Two cable bundles leave the backs of two connectors in a robot's base. They need strain relief that comes out together with the 6 mm steel connector plate.

Measure sideways from midway between the connectors, up from the sill of the plate's opening, and inward from the plate's inner face. Left and right are as seen from inside the base.

- Connector centres: 27.5 mm to either side. Their undersides are 31.5 mm up.
- Each bundle is held by a bought pipe clip, 15 mm wide, in line with its connector sideways and about 86 mm inward.
- The left clip (32 mm bore) reaches from 18 mm left to 32 mm right of its bundle's centre, with an M5 screw 25 mm to the right. The right clip (22 mm bore) reaches from 13 mm left to 27 mm right, with its screw 20 mm to the right.
- The opening's left edge is 57.5 mm from the middle.
- A fitter may pull on a bundle with 200 N.
- Indoors, some damp. 300 a year.

The clips need a level surface that is carried by the plate alone, so an angle of 3 mm mild steel does it: laser cut, bent once at a 3 mm inside radius, tumbled and powder coated.

The shelf is 110 mm wide. The two clips together span 100 mm, and its left edge still passes the opening with 2.5 mm to spare. It reaches 96 mm inward, just past the clips.

The leg is 21 mm high and points up, because only 7 mm lies between shelf and sill. It ends 3.5 mm under the connectors. Two M5 screws hold it to the plate.

A pull of 200 N at the clips bends the root with 200 × 83 / 165 mm³ = 100 MPa, under half of yield. The clip screws go into M5 threads in the sheet itself, nearly four turns, so no nuts have to be held underneath.

The part in CadQuery (millimetres):

```python
"""Cable shelf.

The part is built with x to the right from midway between the connectors, y up from the shelf's underside,
which lies 7 above the sill, and z inward from the plate's inner face. The leg is the bracket's foot, the shelf its upright.
SHELF_AT and CLIPS give places in the robot's own frame, with z up and y outward.
"""

import cadquery as cq

GASKET_GAP = 1.6
CLEARANCE = {3: 3.4, 4: 4.5, 5: 5.5, 6: 6.6, 8: 9, 10: 11, 12: 13.5, 16: 17.5}

BOX_FACE = 402
SHELF_SHEET, SHELF_BEND, SHELF_WIDTH, SHELF_REACH, SHELF_LEG = 3, 3, 110, 96, 21
SHELF_AT = cq.Plane((-57.5, BOX_FACE + GASKET_GAP, 35), (1, 0, 0), (0, -1, 0))
SHELF_TOP = SHELF_AT.origin.z + SHELF_SHEET
SCREW = 5
SHELF_SCREWS = [(-27.5, 14), (27.5, 14)]
CLIP_Y = 318
CLIP_TAB = 9
CLIPS = {"power": (32, (-85, CLIP_Y, SHELF_TOP)), "signal": (22, (-30, CLIP_Y, SHELF_TOP))}  # bore, place
CLIP_SCREWS = [
    SHELF_AT.toLocalCoords(cq.Vector(x + bore / 2 + CLIP_TAB, y, z))
    for bore, (x, y, z) in CLIPS.values()
]


def angle_bracket(sheet, bend, width, foot, rise):
    """The foot lies on z = 0 and runs to +y; the upright stands on y = 0."""
    r = bend + sheet
    return (
        cq.Workplane("YZ")
        .moveTo(0, rise)
        .lineTo(0, r)
        .tangentArcPoint((r, 0), relative=False)
        .lineTo(foot, 0)
        .lineTo(foot, sheet)
        .lineTo(r, sheet)
        .tangentArcPoint((sheet, r), relative=False)
        .lineTo(sheet, rise)
        .close()
        .extrude(width / 2, both=True)
    )


leg_holes = (
    cq.Workplane("XY")
    .pushPoints(SHELF_SCREWS)
    .circle(CLEARANCE[SCREW] / 2)
    .extrude(SHELF_SHEET)
)
clip_holes = (
    cq.Workplane("XZ")
    .pushPoints([(p.x, p.z) for p in CLIP_SCREWS])
    .circle(SCREW / 2)
    .extrude(-SHELF_SHEET)
)

shelf = (
    angle_bracket(SHELF_SHEET, SHELF_BEND, SHELF_WIDTH, SHELF_LEG, SHELF_REACH)
    .cut(leg_holes)
    .cut(clip_holes)
)

result = shelf
```
